- Ties six radial beams together at the centre of an overhead rotor frame, from above; a second plate does so from below, 70 mm lower. It also carries electronics.
- Datum: the upright centre axis, with beam 1 at 0°.
- Beams: every 60°, 25 mm wide, starting 24 mm from the axis. Each has upright M5 bolts, tightened to 6 N m, at radii 38, 60 and 82.
- Circuit board: 116 mm across flats, on four 4.2 mm press-in standoffs at radius 48, at 30°, 150°, 210° and 330°.
- Equipment tray above: four rubber dampers, 12 mm in diameter with M3 threads, at radius 74 and the same angles.
- Load: up to 136 N m of bending from each beam, if the struts took none.
- Indoors, in rotor wash. One a year.

Bending of 136 N m between two plates about 73 mm apart makes 1.9 kN of push in this one, at each beam. Three M5 bolts at 6 N m clamp with about 6 kN each, so friction at 0.15 holds 2.7 kN and the holes can have normal clearance.

I choose 3 mm 6061-T6 sheet. Even a strip only as wide as the beam, less a 5.5 mm hole, sees 1,900/(19.5 × 3) = 32 MPa.

The outline is a hexagon with its corners over the beams, 100 mm from the axis before they are rounded to 20 mm. That leaves 12 mm of metal outside the last bolt hole. Its flats lie 86.6 mm out, so the dampers stand fully on the plate with 6.6 mm to spare. Standoffs and dampers fall between the beams, and are fitted before the plate goes on.

The sheet is cut by laser. The standoffs' 4.2 mm holes are drilled, because a press fit needs a truer hole.

The part in CadQuery (millimetres):

```python
"""Hub top plate."""

from math import cos, radians, sin
import cadquery as cq


def sind(angle):
    return sin(radians(angle))


def cosd(angle):
    return cos(radians(angle))


def polar(radius, angle):
    return radius * cosd(angle), radius * sind(angle)


ARMS = 6
M3_HOLE = 3.4
M5_HOLE = 5.5
HUB_R, HUB_T, HUB_BOLTS = 100, 3, [38, 60, 82]
STANDOFF_D = 4.2
BOARD_POSTS = [polar(48, a) for a in (30, 150, 210, 330)]
DAMPERS = [polar(74, a) for a in (30, 150, 210, 330)]


def make_hub_plate():
    plate = (
        cq.Workplane("XY")
        .polygon(ARMS, 2 * HUB_R)
        .extrude(HUB_T)
        .edges("|Z")
        .fillet(20)
    )
    for r in HUB_BOLTS:
        plate = (
            plate.faces(">Z")
            .workplane(origin=(0, 0, HUB_T))
            .polarArray(r, 0, 360, ARMS)
            .hole(M5_HOLE)
        )
    return plate


plate = (
    make_hub_plate()
    .faces(">Z")
    .workplane(origin=(0, 0, HUB_T))
    .pushPoints(BOARD_POSTS)
    .hole(STANDOFF_D)
    .faces(">Z")
    .workplane(origin=(0, 0, HUB_T))
    .pushPoints(DAMPERS)
    .hole(M3_HOLE)
)

result = plate
```
